This is the front frame of a hot-swap disk carrier; it holds the lever and its release. Datum: middle of its back face, y toward the server.

- Lever: 2.5 mm pin at (46.7, -11.5); its ears' inner faces at z = ±10.4, the ears 1.8 mm thick and drafted to 1.6 mm where they meet the open stop, a spring sleeve between z = ±8.1. Shut, its tip is at x = -29.5 and its back at y = -16.7; two ribs behind its vents, from x = -12 to 36 and z = ±9 to ±10.3, reach in to y = -14.1. A hook behind its tip, from x = -29.5 to -25.8 and z = ±3, reaches in to y = -8.4 for the catch to hold. It opens 50 degrees and needs a stop at both ends. A 15 N pull toward the aisle at the open lever's tip puts about 55 N on each side's stop.
- Button: 11.2 mm square at x = -39.7, travel 3.2.
- Catch behind it: slides 2.4 mm sideways, against a 3.6 mm spring at y = -5.5, z = 0.
- Lever vents: four, 10.6 x 15.4 mm, from x = -22.6 at 13 pitch; air passes through.
- Lamp lenses: 2.4 x 2.8 mm at x = -50.8, z = ±2.
- Four 2.2 mm thread-forming screws from behind at (-27.4, ±7.3) and (31.2, ±5).
- Side contact fingers: their 0.15 mm thick root lies against the back, from x = 28.2 to the right.
- Bay opening 108 x 26.8 mm; flame class V-0; 1,000,000 a year.

So many guides, stops and ducts in one piece call for injection moulding. PC-ABS in the V-0 grade is tough enough for the stops and takes the screws directly.

Everything is laid out along the air's direction, so the mould opens that way: ducts, button window, catch chamber and screw bosses need no slide. Only the hinge knuckles' outer faces and pin holes do, and two slides form them. The body's outer walls are 1.6 mm at the front, and draft thins them to 1.3 mm at the back; the nose's side wall is 1.25 mm, and the ducts' rims in front of the band are only 0.8 mm. A grade is V-0 only down to the thickness it was tested at, so this one must be rated V-0 at 0.75 mm. The ribs between the ducts stiffen the frame.

The knuckles fill z = 8.2 to 10.2 on each side, between sleeve and ears, and have 2.6 mm holes. Behind each ear stands a stop 5.2 mm long and 2 mm thick, lying at the open lever's angle. The ear is 1.6 mm thick there, so full contact spreads 55 N over about 8.4 mm², or 6.5 MPa. A block behind the lever's tip stops it when shut.

Ribs guide the button's legs, and the left screw bosses also form the catch's rest stop.

The part in FreeCAD (millimetres):

```python
"""Bezel."""

import FreeCAD as App
import Part
from FreeCAD import Vector
from math import cos, radians, sin, tan


def polar(centre, r, angle):
    return centre[0] + r * cos(radians(angle)), centre[1] + r * sin(radians(angle))


def rect(x0, x1, y0, y1, r=0):
    return [(x0, y0, r), (x1, y0, r), (x1, y1, r), (x0, y1, r)]


def both_sides(half):
    """Corners from one side of the first axis, closed by their mirror image."""
    return half + [(x, -y, *r) for x, y, *r in reversed(half)]


DRAFT = 1
FINE_DRAFT = 0.6
HALF = 12.2
FACE, FACE_HALF, BAND, BACK, SPLIT = -23.5, 7.4, -16.1, -16.7, -13.8  # face, bezel's band, lever's back, bezel's parting
WALL, BODY_X, BODY_HALF, NOSE_X = 1.6, (-49.3, 41.3), 11.3, -53.5
TIP_X = -29.5
KNEE_X = -26
TOP_X = -23
HINGE = (46.7, -11.5)
PIN_D = 2.5
OPENING = 50
EAR_R = 3.7
KNUCKLE_Z = (8.2, 10.2)
VENT_X, VENTS, VENT_PITCH, VENT_W, VENT_HALF, PANEL = -22.6, 4, 13, 10.6, 7.7, -20.2
WINDOWS = [[(x, -VENT_HALF, 1.5), (x + VENT_W, -VENT_HALF, 0.5), (x + VENT_W, VENT_HALF, 1.5), (x, VENT_HALF, 0.5 if k else 2.5)]
           for k in range(VENTS) for x in [VENT_X + k * VENT_PITCH]]
PANEL_BACK, DUCT_X, DUCT_HALF = -18.8, (-23.5, 27.9), 8.6  # the bezel's ducts reach up to the lever's thin panel
RIB_X, RIB_Z = (-12, 36), (DUCT_HALF + 0.4, 10.3)  # two ribs stiffen the lever behind its vents
HOOK_HALF = 3
BUTTON_X = -39.7
BUTTON = 11.2
NOSE_IN = -20.6
CATCH_X = -30
CHAMBER_X = (BODY_X[0] + WALL, -25.3)
SPRING_Y = -5.5
LEFT_SCREWS, RIGHT_SCREWS = ([(x, -z), (x, z)] for x, z in ((-27.4, 7.3), (31.2, 5)))  # clear of the air ducts
PILOT = 1.8
STRIP_T = 0.15
LAMPS_Z = (-2, 2)
PIPE_X = -50.8
LENS = (2.4, 2.8)


def level(z):
    return App.Placement(Vector(0, 0, z), App.Rotation())


def front(y):
    """Sketched in x and z; extrudes toward the aisle."""
    return App.Placement(Vector(0, y, 0), App.Rotation(Vector(1, 0, 0), 90))


def side(x):
    """Sketched in y and z; extrudes to the right."""
    return App.Placement(Vector(x, 0, 0), App.Rotation(Vector(1, 1, 1), 120))


def outline(corners, z=0, inset=0):
    """A closed wire through corners (x, y) or (x, y, radius), moved inward by inset."""
    points = [Vector(c[0], c[1], z) for c in corners]
    bends = []
    for i, corner in enumerate(corners):
        p, r = points[i], (*corner, 0)[2]
        a = (points[i - 1] - p).normalize()
        b = (points[(i + 1) % len(points)] - p).normalize()
        half = a.getAngle(b) / 2
        inward = (a + b).normalize()
        p = p + inward * (inset / sin(half))
        if r:
            r -= inset
            bends.append((p + a * (r / tan(half)), p + inward * (r / sin(half) - r), p + b * (r / tan(half))))
        else:
            bends.append((p, None, p))
    edges = []
    for i, (start, middle, end) in enumerate(bends):
        edges.append(Part.LineSegment(bends[i - 1][2], start).toShape())
        if middle is not None:
            edges.append(Part.Arc(start, middle, end).toShape())
    return Part.Wire(edges)


def prism(corners, plane, amount, draft=0):
    """Extrudes along the plane's normal; with draft the shape narrows away from the plane."""
    if draft:
        inset = abs(amount) * tan(radians(draft))
        solid = Part.makeLoft([outline(corners), outline(corners, amount, inset)], True, True)
    else:
        solid = Part.Face(outline(corners)).extrude(Vector(0, 0, amount))
    solid.Placement = plane
    return solid


def bosses(points, r, y, amount, draft):
    """Drafted round pins at points (x, z), from y toward the aisle."""
    length = abs(amount)
    return [Part.makeCone(r, r - length * tan(radians(draft)), length, Vector(x, y, z), Vector(0, -amount, 0))
            for x, z in points]


def face_profile(shoulder):
    """The chamfered front of bezel and lever, seen from the side."""
    return both_sides([(FACE, FACE_HALF, 1), (shoulder, HALF, 1), (0, HALF)])


(left, right), inner, gap = BODY_X, BODY_HALF - WALL, 0.4
guide, (hx, hy), (low, high) = BUTTON / 2 + 0.15, HINGE, KNUCKLE_Z
walls = [CHAMBER_X[1] + WALL / 2, *[VENT_X + (k + 1) * VENT_PITCH - (VENT_PITCH - VENT_W) / 2 for k in range(VENTS)], right - WALL / 2]
rooms = [rect(x0 + WALL / 2, x1 - WALL / 2, -inner, inner, 0.8) for x0, x1 in zip(walls, walls[1:])]

# for catch, button and light pipes
hollow = (
    prism(rect(BUTTON_X - guide - 0.1, BUTTON_X + guide + 0.1, -inner, inner), front(SPLIT), SPLIT - NOSE_IN, FINE_DRAFT)
    .fuse(prism(rect(NOSE_X + 1.25, left - 0.05, -inner, inner), front(SPLIT), SPLIT - NOSE_IN, FINE_DRAFT))
    .common(prism(both_sides([(NOSE_IN, 7), (NOSE_IN + 3, 10), (0, 10)]), side(-60), 120))
    .fuse(prism(rect(*CHAMBER_X, -inner, inner, 0.8), front(SPLIT), SPLIT, -FINE_DRAFT))
)
for s in (-1, 1):
    for x in (BUTTON_X - 3.6, BUTTON_X + 3.6, CATCH_X - 0.3):  # guide ribs
        hollow = hollow.cut(prism(rect(x - 0.75, x + 0.75, s * guide, s * HALF), front(NOSE_IN), NOSE_IN, FINE_DRAFT))
hollow = hollow.cut(prism(rect(left, CHAMBER_X[0] + 1.5, -3.4, 3.4), front(SPLIT), SPLIT, FINE_DRAFT))  # the pressed catch's stop
hollow = hollow.fuse(prism(both_sides([(0, 2.1), (SPRING_Y - 2, 1.9, 1.5)]), side(CHAMBER_X[0]), 2))  # the spring's seat in it

# Nose, and the band behind the lever
bezel = prism(both_sides([(NOSE_X, HALF, 0.6), (TIP_X - gap, HALF)]), front(SPLIT), SPLIT - FACE, FINE_DRAFT)
for s in (-1, 1):
    arm = [(TIP_X - 5, s * HALF), (TOP_X - gap, s * HALF), (KNEE_X - gap, s * (FACE_HALF + gap)), (TIP_X - 5, s * (FACE_HALF + gap))]
    bezel = bezel.fuse(prism(arm, front(SPLIT), SPLIT - FACE, FINE_DRAFT))
bezel = (
    bezel.common(prism(face_profile(-18.6), side(-60), 120))
    .fuse(prism(rect(TIP_X - 1, right, -HALF, HALF, 0.4), front(SPLIT), SPLIT - BAND, FINE_DRAFT))
    .fuse(prism(rect(TIP_X - 1, TOP_X - 1, -FACE_HALF - 1, FACE_HALF + 1), front(SPLIT), SPLIT - BACK))  # the shut lever's stop
)
for s in (-1, 1):
    bezel = bezel.cut(prism(rect(BUTTON_X - guide, BUTTON_X + guide, s * 7.1, s * HALF), front(FACE + 1.7), 2))  # thumb notches

# Body, with an air duct behind each vent
bezel = bezel.fuse(prism(rect(left, right, -BODY_HALF, BODY_HALF, 0.8), front(SPLIT), SPLIT, FINE_DRAFT))
for room in rooms:
    bezel = bezel.cut(prism(room, front(SPLIT), SPLIT, -FINE_DRAFT))
bezel = bezel.fuse(prism(rect(*DUCT_X, -DUCT_HALF, DUCT_HALF, 1), front(BAND), BAND - PANEL_BACK - 0.2, DRAFT))
for window in WINDOWS:
    bezel = bezel.cut(prism(window, front(SPLIT), SPLIT - PANEL, -FINE_DRAFT))
for s in (-1, 1):  # slots for the lever's ribs
    bezel = bezel.cut(prism(rect(RIB_X[0] - 1, RIB_X[1] + 2, s * DUCT_HALF, s * (RIB_Z[1] + 0.35)), front(BAND), BAND - SPLIT, 6))
bezel = bezel.cut(hollow)

# Windows for button, hook and lamps
bezel = bezel.cut(prism(rect(BUTTON_X - guide, BUTTON_X + guide, -guide, guide, 0.6), front(FACE), FACE - NOSE_IN))
bezel = bezel.cut(
    prism(rect(TIP_X - gap + 0.1, CHAMBER_X[1] - 0.1, -HOOK_HALF - 0.9, HOOK_HALF + 0.9, 0.4), front(BACK), BACK - SPLIT)
)
lens_x, lens_z = LENS[0] / 2 + 0.1, LENS[1] / 2 + 0.1
for z in LAMPS_Z:
    bezel = bezel.cut(prism(rect(PIPE_X - lens_x, PIPE_X + lens_x, z - lens_z, z + lens_z, 0.3), front(FACE), FACE - NOSE_IN))

# Screw bosses. The left ones are the stop that the catch rests on; the right ones are cored from both ends
for s in (-1, 1):
    bezel = bezel.fuse(
        prism(rect(CATCH_X, CHAMBER_X[1] + 0.5, s * (HOOK_HALF + 1.2), s * (inner + 0.5)), front(SPLIT), SPLIT, FINE_DRAFT)
    )
for x, z in RIGHT_SCREWS:
    bezel = bezel.fuse(prism(rect(x - 3.4, x + 2.3, z - 2.3, z + 2.3, 0.8), front(SPLIT), SPLIT, FINE_DRAFT))
for screws, depth in ((LEFT_SCREWS, 13), (RIGHT_SCREWS, 8.4)):
    bezel = bezel.cut(bosses(screws, PILOT / 2, 0, depth, FINE_DRAFT))
bezel = bezel.cut(bosses(RIGHT_SCREWS, 1.2, BAND, -6.3, DRAFT))

# Knuckles, each with a stop for the open lever's ear
stop = [polar(polar(HINGE, EAR_R, OPENING + 90), along, OPENING) for along in (2.8, 8)]
for s in (-1, 1):
    bezel = (
        bezel.fuse(prism(rect(right - 0.8, hx + 4.5, s * low, s * high), front(SPLIT), SPLIT, FINE_DRAFT))
        .fuse(prism([(right - 0.8, SPLIT), (right - 0.8, hy - 4.5), (hx + 2, hy - 4.5, 3), (hx + 4.5, SPLIT)],
                    level(s * low), s * (high - low)))
        .fuse(prism([(right - 0.8, 0), (right - 0.8, -7), *stop, (49, 0)], level(s * (high - 0.5)), s * 1.4))
        .fuse(prism([(42.5, -5), (42.5, -7), *stop, (48.7, -2.7), (45.2, -2.7)], level(s * high), s * (HALF - high)))
    )
bezel = bezel.cut(Part.makeCylinder((PIN_D + 0.1) / 2, 2 * HALF, Vector(hx, hy, -HALF)))
bezel = bezel.cut(prism(rect(27.5, 60, -HALF, HALF), front(0), STRIP_T))  # room for the side fingers' root

result = bezel.removeSplitter()
Part.show(result)
```
